- Keeps the solder points of a servo's circuit board, at up to 8.4 V, from touching the metal floor beneath them.
- Floor: 37.1 x 16.6 mm, corners cut at 45° by 5 mm, the resulting edges rounded R1.6. Under the lead's flange it runs on to x = 19.4, 9.4 mm wide. Datum: the centre of the 37.1 x 16.6 mm, and the upper face.
- Board: underside 3.5 mm above the floor.
- Motor: its rear bearing, Ø5, turns up at x = -8.3, y = 0, and ends only 0.4 mm above the floor. It must stay free.
- The lead's rubber flange hangs to 0.25 mm above the floor, beyond x = 18.5.
- It must stay in place when the cover is taken off.
- Dry, up to about 80 °C. 3,000 a year.

A sheet of self-adhesive polyester does the whole job: it insulates far beyond 8.4 V, stands the heat and sticks to the floor without fasteners. A simple die cuts outline and window in one stroke.

The film is 0.2 mm thick. Under the motor's bearing it would halve the 0.4 mm gap, so a 6.5 mm window leaves the bearing clear, with 0.75 mm all round for placing by hand.

The outline follows the floor's 37.1 x 16.6 mm shape 0.3 mm inside it, at 36.5 x 16 mm. The edge then doesn't ride up the wall when the film goes in slightly off centre, and it ends at x = 18.25, short of the lead's flange.

The part in CadQuery (millimetres):

```python
"""Insulator."""

import math
import cadquery as cq

FILM = 0.2
OUTPUT_X = 11.2


class Teeth:
    """An involute gear's data. backlash is what its teeth are thinned by."""

    def __init__(self, count, module, shift, backlash=0.02, angle=20):
        self.count = count
        self.module = module
        self.shift = shift
        self.backlash = backlash
        self.angle = angle

    @property
    def pitch_d(self):
        return self.module * self.count


MOTOR_PINION, WHEEL_1 = Teeth(10, 0.3, 0.35), Teeth(50, 0.3, -0.35)
CLOSE_MESH = 0.01  # tooth thinning of the next two gears; only the gears' pitch diameters count here, as they place the motor
PINION_3, OUTPUT_WHEEL = Teeth(11, 0.5, 0.4, CLOSE_MESH), Teeth(31, 0.5, -0.4, CLOSE_MESH)
MIDDLE_X = OUTPUT_X - (PINION_3.pitch_d + OUTPUT_WHEEL.pitch_d) / 2
MOTOR_X = MIDDLE_X - (MOTOR_PINION.pitch_d + WHEEL_1.pitch_d) / 2
TRAY = (37.1, 16.6, 5)
BAY_R = 1.6
INSULATOR_GAP = 0.3
TAIL_WINDOW = 6.5  # in the insulator: the motor's rear bearing stands 0.4 clear of the floor


def octagon(height, length, width, cut, radius, inset):
    """A rectangular plate with its corners cut at 45 degrees, inset evenly all round."""
    return (
        cq.Workplane("XY")
        .rect(length - 2 * inset, width - 2 * inset)
        .extrude(height)
        .edges("|Z")
        .chamfer(cut - inset * (2 - math.sqrt(2)))
        .edges("|Z")
        .fillet(radius - inset)
    )


film = (
    octagon(FILM, *TRAY, BAY_R, INSULATOR_GAP)
    .faces(">Z")
    .workplane(origin=(MOTOR_X, 0, 0))
    .hole(TAIL_WINDOW)
)

result = film
```
